- Job: one of two strips, above and below, that space the cell holders and a circuit board in a battery pack before its sleeve goes on.
- Datum: the sleeve's front end (x = 0) and its axis (y = 0). The sleeve is 253.5 long with a 53 bore.
- Four holders, 3 thick, centred at x = 59.5, 83.7, 194.5 and 218.7; the board, 1.6 thick, at x = 139.3. Each has a slot 3.2 wide, open outwards from y = 21.5; the board's has a round end that reaches 1.6 further in.
- In the strips' plane, cells and straps reach out to y = 14.9.
- End caps enter the sleeve by 7.5, notched 3.2 wide.
- Load: each of the two groups of four cells weighs 0.2 kg and is jerked at up to 30 m/s², so 6 N from each group, shared by both strips.
- Dry, up to 65 °C, next to live metal. Cemented in place.
- 800 a year.

The strip has to locate five plates at once and insulate. I cut it by laser from 3 mm ABS sheet, which fits the 3.2 slots and can be cemented; a mould for so plain a strip would be wasted.

It runs the sleeve's full length, from y = 17 to 26.3. That clears the straps by 2.1 mm and the sleeve by about 0.2. Five notches open inwards and end at y = 21.5, where the holders' own slots end, so each joint is halved and neither piece is cut through. The notches are 0.2 wider than their plates: 3.2 for the holders and 1.8 for the board.

Above each notch 4.8 mm of strip remains. With 3 N from each of the two groups, so 6 N to carry along its length, strength doesn't matter here; the notches' places do. One outer corner is rounded by 2 mm.

The model, in build123d:

```python
"""Pack rail."""

from build123d import *

WALL = 2.5
BOARD_T = 1.6
PACK_Y = (110, 402)
CELL_L = 65.2
MODULE_Y = (185, 320)
PROTECTION_Y = 284.5
HOLDER_T = 3
HOLDER_IN = 19
PACK_NOSE_L = 36
RAIL_R = (17, 26.3)
RAIL_LAP = 21.5


def outline(points, plane=Plane.XY, radius=0):
    """A closed sketch through points; a point with a third number has a corner of that radius."""
    with BuildSketch(plane) as sketch:
        with BuildLine():
            Polyline([p[:2] for p in points], close=True)
        make_face()
        for p in points:
            if r := p[2] if len(p) > 2 else radius:
                fillet(sketch.vertices().sort_by_distance((*p[:2], 0))[0], r)
    return sketch.sketch


HOLDER_Y = [y + along for y in MODULE_Y for along in (HOLDER_IN, CELL_L - HOLDER_IN - HOLDER_T)]
SLEEVE_Y = PACK_Y[0] + PACK_NOSE_L
SLEEVE_L = PACK_Y[1] - WALL - SLEEVE_Y

with BuildPart() as rail:
    with BuildSketch():
        add(outline([(0, RAIL_R[0]), (SLEEVE_L, RAIL_R[0]), (SLEEVE_L, RAIL_R[1], 2), (0, RAIL_R[1])]))
        for y, thickness in [(PROTECTION_Y, BOARD_T), *[(y, HOLDER_T) for y in HOLDER_Y]]:
            with Locations((y - SLEEVE_Y + thickness / 2, RAIL_LAP)):
                Rectangle(thickness + 0.2, 10, align=(Align.CENTER, Align.MAX), mode=Mode.SUBTRACT)
    extrude(amount=HOLDER_T)

result = rail.part
```
